- The black frame between a toy robot's white face and its goggle lens.
- Datum: neck axis x = y = 0, floor z = 0, front is −y.
- Face shell: visor-shaped window 71 mm wide, from z 101.4 to 126.2, with an arch up to z 107 over the nose. Wall 1.6 mm; the skin reaches y −33.5 in the middle and about −21 at x ±37.
- Lens: 57 mm wide, from z 104.8 to 122.6, its face part of a sphere of radius 115 with its foremost point at y −35.8, z 113.5. Its flange starts 1.7 mm behind the face and stands out 0.55 mm. The lens is backed from inside the head.
- Both neighbours allow fitting from inside only.
- A poke of up to 30 N on the face passes to the lens. 100,000 a year, indoors.

The frame has to join two unlike surfaces: the head's skin and a sphere that stands ahead of it. I loft one sweep from the window's edge up to the lens, ending 0.5 mm under the lens's face.

A flange behind the shell traps the frame. It starts 1.68 mm under the skin, is about 1 mm thick and reaches about 1.3 mm past the window. Under the nose it runs nearly straight across and closes the arch from behind.

Inside, the lens opening is 0.6 mm larger from 1.65 mm behind the lens's face on. The lens's flange sits against that step. A poke on the frame is thus carried by the lens, and the frame needs no screws.

ABS suits a black trim part with a drafted outline. It is moulded along y, parted on the flange's rear edge, where the outline is widest, so that the parting line and the gate stay hidden.

Solid behind its sweep, the frame would be about 4 mm through at the lens's two ends and over 3 mm above the lens, and a gate on the 1 mm flange couldn't keep that fed while it cools: the black face would sink. So I core it from behind, to walls of 1.6 to 1.8 mm under the sweep and 1.6 mm along the window's edge, where a rim carries the flange. The flange is then about 60% as thick as the walls that it feeds. The hollow opens into the lens's seat and leaves its step whole.

CAD program (CadQuery, mm):

```python
"""Visor surround."""

import math
import cadquery as cq

DRAFT = 0.7  # degrees on the outlines drawn along y
GAP = 0.15  # between mouldings
FLANGE_FROM, FLANGE_TO = 1.68, 2.7  # depth under the head's skin of the flange's front and rear
HEAD_HALF = ((0, 87.5, 145, 33.5, 31, 2.3), (10, 88, 145, 32.8, 30.4, 2.3), (20, 89.7, 141, 30.6, 28.5, 2.25),
             (30, 92.5, 136, 26.3, 24.8, 2.15), (37, 95.2, 131.7, 21, 20.2, 2.05), (41, 97, 129, 16.5, 16.5, 2))
HEAD_ROWS = tuple((-row[0], *row[1:]) for row in HEAD_HALF[:0:-1]) + HEAD_HALF
VISOR = ((0, 126.2), (12, 125.9), (22, 124.2), (30.5, 120.6), (34.6, 116.8), (35.7, 113.6), (33.8, 108.4), (27.5, 104.1), (19, 101.4), (11, 101.6), (4.8, 103.8), (2.2, 106.1), (0, 107))
VISOR_FLANGE = VISOR[:10] + ((0, 102.5),)
GOGGLE = ((0, 120.6), (4, 121), (8, 121.9), (15, 122.6), (22, 121), (27, 117.5), (28.6, 113.8), (26.5, 109.3), (20.5, 105.6), (14, 104.8), (8, 105.9), (3.6, 108.9), (0, 110))
GOGGLE_R, GOGGLE_Y = 115, -35.8  # the lens is part of a sphere
LENS_PROUD = 0.5  # the surround sweeps up from the head's skin to this far under the lens's face
LENS_STEP = 1.7
CORE_IN, CORE_BACK = 1.1, 1.4  # the hollow lies this far inside and behind the sweep: on its slopes that leaves 1.6 to 1.8
RIM_T = 1.6  # wall along the window's edge, which carries the flange
EYE_Z = 113.5


def slope(length):
    return abs(length) * math.tan(math.radians(DRAFT))


def running(lengths):
    """The running total of the lengths, from 0."""
    totals = [0]
    for length in lengths:
        totals.append(totals[-1] + length)
    return totals


def curve(s, half, grow=0.0):
    """A smooth closed outline across y from its half on the plus side, moved outward by grow; a point's third size lifts it along y."""
    points = (*half, *((-u, *rest) for u, *rest in half[-2:0:-1]))
    flat, levels = [cq.Vector(p[0], p[1], 0) for p in points], [s + sum(p[2:]) for p in points]
    sides = [b - a for a, b in zip(flat, flat[1:] + flat[:1])]
    turn = math.copysign(1, sum(a.cross(b).z for a, b in zip(flat, flat[1:] + flat[:1])))
    ways = [side.normalized() for side in sides]
    moved = [p + cq.Vector(a.y + b.y, -a.x - b.x, 0).normalized() * (turn * grow) for p, a, b in zip(flat, ways[-1:] + ways, ways)]
    steps = running(side.Length ** 0.7 for side in sides)
    spline = cq.Edge.makeSpline([cq.Vector(p.x, level, p.y) for level, p in zip(levels, moved)], periodic=True, parameters=steps)
    return cq.Wire.assembleEdges([spline])


def prism(points, start, end, grow=0.0):
    """An outline at start, drawn out to end; it widens on the way by the draft."""
    return cq.Solid.makeLoft([curve(start, points, grow), curve(end, points, grow + slope(end - start))], True)


def blend(xs, ys):
    """A smooth curve through the points that never overshoots them."""
    rates = [(b - a) / (q - p) for a, b, p, q in zip(ys, ys[1:], xs, xs[1:])]
    slopes = [rates[0], *(2 * p * q / (p + q) if p * q > 0 else 0 for p, q in zip(rates, rates[1:])), rates[-1]]

    def value(x):
        k = min(max(sum(p <= x for p in xs) - 1, 0), len(xs) - 2)
        h = xs[k + 1] - xs[k]
        t = (x - xs[k]) / h
        return (1 + 2 * t) * (1 - t) ** 2 * ys[k] + t * (1 - t) ** 2 * h * slopes[k] + t * t * (3 - 2 * t) * ys[k + 1] + t * t * (t - 1) * h * slopes[k + 1]
    return value


def stations(rows, depth, count):
    """Rows at even steps along a body that lies depth under the given one."""
    along = [r[0] for r in rows]
    curves = [blend(along, [r[i] for r in rows]) for i in range(1, 6)]
    turns = [math.radians(a) for a in range(-88, 89, 4)]

    def sunk(curve, s, way):
        return way * min(way * curve(min(max(s + depth * math.sin(t), along[0]), along[-1])) - depth * math.cos(t) for t in turns)

    def row(s):
        return (s, sunk(curves[0], s, -1), *(sunk(c, s, 1) for c in curves[1:4]), curves[4](s))

    first, last = along[0] + depth, along[-1] - depth
    fine = [row(first + (last - first) * k / 300) for k in range(301)]
    run = running(math.hypot(b[0] - a[0], max(abs(v - u) for u, v in zip(a[1:5], b[1:5]))) for a, b in zip(fine, fine[1:]))
    place = blend(run, [r[0] for r in fine])
    return [row(place(run[-1] * k / (count - 1))) for k in range(count)]


def half_section(place, low, high, reach, power, past):
    """Half a superellipse that leans in from the parting line by the draft."""
    mid, half = (low + high) / 2, (high - low) / 2
    lean = math.tan(math.radians(2)) * abs(reach)
    turns = [k * math.pi / 400 for k in range(401)]
    rise = [abs(math.sin(t)) ** (2 / power) if 0 < k < 400 else 0 for k, t in enumerate(turns)]
    fine = [(mid + (half - lean * r) * math.copysign(abs(math.cos(t)) ** (2 / power), math.cos(t)), past + (reach - past) * r) for t, r in zip(turns, rise)]
    run = running(math.dist(a, b) for a, b in zip(fine, fine[1:]))
    points = [place(*fine[0])]
    for k in range(1, 12):
        s = run[-1] * k / 12
        i = sum(r <= s for r in run) - 1
        t = (s - run[i]) / (run[i + 1] - run[i])
        points.append(place(*(a + (b - a) * t for a, b in zip(fine[i], fine[i + 1]))))
    points.append(place(*fine[-1]))
    ways = [(place(-lean, way * reach) - place(0, 0)).normalized() * (run[-1] / 12) for way in (1, -1)]
    return cq.Wire.assembleEdges([
        cq.Edge.makeSpline(points, tangents=ways, parameters=list(range(13)), scale=False),
        cq.Edge.makeLine(points[-1], points[0]),
    ])


def head(depth=0.0, count=21):
    """The front half of the head, or what lies depth under its surface; it runs a little past the parting plane.
    Rows: (along, from, to, reach on the minus side, reach on the plus side, fullness)."""
    past = 0.3 + 0.1 * depth
    leans = (-slope(1), *[0] * (count - 2), slope(1))  # the flat ends have draft too
    sections = []
    for lean, (s, low, high, minus, plus, power) in zip(leans, stations(HEAD_ROWS, depth, count)):
        def place(p, q):
            return cq.Vector(s + lean * q, q, p)
        sections.append(half_section(place, low, high, -minus, power, past))
    return cq.Solid.makeLoft(sections)


def goggle(depth):
    """The lens's sphere, depth under its face."""
    return cq.Solid.makeSphere(GOGGLE_R - depth, cq.Vector(0, GOGGLE_Y + GOGGLE_R, EYE_Z), cq.Vector(0, 0, 1), -90, 90, 360)


def visor_window(grow):
    return prism(VISOR, -38, -12, grow - 0.15)


def draped(half, body):
    """An outline across y, laid onto the front of a body."""
    laid = []
    for x, z in half:
        line = cq.Edge.makeLine(cq.Vector(x + 0.01, -60, z), cq.Vector(x + 0.01, 0, z))
        laid.append((x, z, min(v.Y for v in line.intersect(body).Vertices())))
    return laid


outlines = (-12, VISOR, 0.3), (0.4, draped(VISOR, head()), 0.2), (0, draped(GOGGLE, goggle(0)), 0.6), (-38, GOGGLE, 0.5)
sweep = cq.Solid.makeLoft([curve(*outline) for outline in outlines], True)
core = cq.Solid.makeLoft([curve(s + CORE_BACK, half, grow - CORE_IN) for s, half, grow in outlines], True)
flange = head(FLANGE_FROM).intersect(prism(VISOR_FLANGE, -38, -12, 1.2))

surround = (
    cq.Workplane(obj=sweep)
    .intersect(visor_window(-GAP))
    .intersect(goggle(LENS_PROUD))
    .union(flange)
    .cut(head(FLANGE_TO))
    .cut(prism(GOGGLE, -38, -12))
    .cut(prism(GOGGLE, -38, -12, 0.6).intersect(goggle(LENS_STEP - 0.05)))
    .cut(core.intersect(visor_window(-GAP - RIM_T)))  # cored from behind, so that the face doesn't sink
)

result = surround
```
